On an underwater vehicle's cage, each of two aluminium hoops round the nose meets a cross strap end to end, above and below. This piece bridges one such butt joint from outside.

- Both sides of the joint are 3 mm thick and flush. The hoop is 22 mm wide.
- Each side holds two captive M4 threads, 10 mm apart across the hoop, with their row 10 mm from the joint line.
- Pull: about 20 N when the vehicle stands on its bow.
- Knocks bend the hoop, and the joint must not be weaker in bending than the plain 22 × 3 mm strip.
- The crew handles it with wet hands, in chlorinated water.
- Four are needed a year.

Bending decides this plate, not the 20 N pull. The plain hoop has a section modulus of 22 × 3² / 6 = 33 mm³. Two 4.5 mm screw holes side by side leave 13 mm of a 22 mm plate. At 3 mm thick that gives only 19.5 mm³, so the joint would be the weak spot. At 5 mm it gives 13 × 5² / 6 = 54 mm³.

The plate is therefore 5 mm of 5052-H32, cut flat by laser with its four holes. It is as wide as the hoop, so nothing sticks out sideways to catch a cable, and 34 mm long, which leaves 7 mm from each hole's centre to the end. The corners are rounded by 3 mm for wet hands. It is the same either way round and either face up, so one piece serves all four joints.

The part in CadQuery (millimetres):

```python
"""Band link."""

import cadquery as cq

CLEAR = {2.2: 2.4, 3: 3.4, 4: 4.5, 5: 5.5}
FRAME_CORNER = 3
BAND_W = 22
LINK_L, LINK_T, LINK_ACROSS, LINK_ALONG = 34, 5, 10, 20

link = (
    cq.Workplane("XY")
    .box(BAND_W, LINK_L, LINK_T, centered=(True, True, False))
    .edges("|Z")
    .fillet(FRAME_CORNER)
    .cut(
        cq.Workplane("XY")
        .rarray(LINK_ACROSS, LINK_ALONG, 2, 2)
        .circle(CLEAR[4] / 2)
        .extrude(LINK_T)
    )
)

result = link
```
